- Scratches lines at least 10 mm deep into wet, salty sand, and swings clear of it between strokes.
- Turns with a servo whose axis is level and 40 mm above the sand. The swing runs from 25° above level to 50° below. When level, it must clear the sand by 20 mm.
- Mounts flat on a round metal horn, 21 mm across and 2 mm thick. Four screws of 2.2 mm come through the horn from behind, on a 15 mm circle. They are 6.5 mm long.
- The horn's own central screw has a head 5.5 mm across, and must be reached with the arm in place.
- The sand pushes on the tip with up to 15 N from any side. The servo bears 1.07 N m for long, and 2.4 N m for a moment.
- It wears, and is replaced.
- One a year, besides spares.

Reach is caught between depth and torque. At 15 N the servo allows 1.07 / 15 = 71 mm, so the arm is 70 mm long. Lowered 50°, its rounded tip of 5 mm radius goes 65 × sin 50° + 5 − 40 = 15 mm deep. When level, the 22 mm hub clears the sand by 29 mm.

As a wearing piece it is a plain blade of ASA, printed flat and solid so that it bends along its layers. It tapers from 6 mm thick at the hub to 4 mm at the tip, on the outer face only, which leaves the back flat for the horn. A sideways 15 N gives under 8 MPa along the blade.

The 6.6 mm bore lets the horn's screw and its head through, so one screw frees arm and horn together. The four pilot holes stop 0.8 mm short of the face. At 2.4 N m each screw presses with 2.4 / (4 × 0.0075) = 80 N, or 8 MPa on the plastic.

CAD program (CadQuery, mm):

```python
"""Stylus arm. A thin blade that lies on the servo's round horn and points along -y. It is the wearing piece, and comes off with the horn's screw."""

import math
import cadquery as cq

HORN_PITCH = 15
PILOT = {2.2: 1.8, 2.9: 2.3}  # for screws that cut their own thread
ARM_L, ARM_T, ARM_HUB_D, ARM_BORE, ARM_TIP_T = 70, 6, 22, 6.6, 4
ARM_TIP_R = 5

hub, reach = ARM_HUB_D / 2, ARM_L - ARM_TIP_R
flank = math.asin((hub - ARM_TIP_R) / reach)
(tip_x, tip_y), (hub_x, hub_y) = [
    (r * math.cos(flank), y - r * math.sin(flank)) for r, y in ((ARM_TIP_R, -reach), (hub, 0))
]

arm = (
    cq.Workplane("XY")
    .moveTo(hub_x, hub_y)
    .threePointArc((0, hub), (-hub_x, hub_y))
    .lineTo(-tip_x, tip_y)
    .threePointArc((0, -ARM_L), (tip_x, tip_y))
    .close()
    .extrude(ARM_T)
)
taper = (
    cq.Workplane("YZ")
    .polyline([(-ARM_L, ARM_TIP_T), (-hub, ARM_T), (-ARM_L, ARM_T)])
    .close()
    .extrude(hub, both=True)
)
bore = cq.Workplane("XY").circle(ARM_BORE / 2).extrude(ARM_T)
pilots = (
    cq.Workplane("XY")
    .polarArray(HORN_PITCH / 2, 0, 360, 4)
    .circle(PILOT[2.2] / 2)
    .extrude(ARM_T - 0.8)
)

result = arm.cut(taper).cut(bore).cut(pilots)
```
